Three needle valves on a gas cutting carriage are set by finger while the flame burns. All take the same knob, so plan on 1,200 a year.

Each valve has a stainless stem of 3.98 mm. Measured from the knob's underside, it reaches 8 mm up and has a flat 1.5 mm from its axis, 4 mm long, centred at 3.8 mm. With the valve shut, a nut stands only 0.5 mm below the underside, so nothing may hang lower.

A valve takes four turns and about 0.2 N m. The knob must not slip or come off, as it is the only way to shut that gas at the carriage. It must also come off with a hand tool, because the stem seal below needs changing. Nothing should stick out that could catch a glove or hose.

Shutting the gas depends on this joint, so I don't trust friction alone. An M3 set screw bears on the stem's flat and carries the torque. The flat is only 4 mm long, so its shoulders also stop the screw, and the knob with it, from sliding off. One turn back would free the stem, so the screw goes in with thread locker, of a grade that a key still undoes when the seal is due.

At 17 mm diameter, 0.2 N m takes about 12 N from each of two fingers, which is comfortable for fine setting. That size also leaves 7 mm between rim and flat, so a 6 mm screw sits 1 mm below the surface and can't catch a glove.

The knob is 8 mm high, just the length of the stem, with a 4 mm bore reamed right through. Its underside is flat, as the nut comes so close. It is turned from 6061-T6 bar and cross tapped, with both rims chamfered for the fingers.

CAD program (FreeCAD, mm):

```python
"""Valve knob."""

import FreeCAD as App
import Part
from FreeCAD import Vector

Y = Vector(0, 1, 0)
Z = Vector(0, 0, 1)


def drill(piece, at, along, d, depth, sink):
    """Cuts a through hole with its 90 degree countersink; threads at the major diameter."""
    r = d / 2
    over = 1  # the countersink starts this far outside the piece
    mouth = Part.makeCone(sink / 2 + over, r, sink / 2 - r + over, at - along * over, along)
    return piece.cut(mouth).cut(Part.makeCylinder(r, depth, at, along))


# The half section of the turned outline, in the XZ plane
d, height = 17, 8
first, last = 0.6, 1.2  # chamfers
half_section = Part.Face(Part.makePolygon([
    Vector(0, 0, 0),
    Vector(d / 2 - first, 0, 0),
    Vector(d / 2, 0, first),
    Vector(d / 2, 0, height - last),
    Vector(d / 2 - last, 0, height),
    Vector(0, 0, height),
    Vector(0, 0, 0),
]))
piece = half_section.revolve(Vector(0, 0, 0), Z, 360)

# Reamed bore
piece = drill(piece, Vector(0, 0, 0), Z, 4, 8, 4.6)

# M3 tapped hole into the bore
piece = drill(piece, Vector(0, 8.5, 3.8), -Y, 3, 7.2, 3.4)

result = piece
Part.show(result)
```
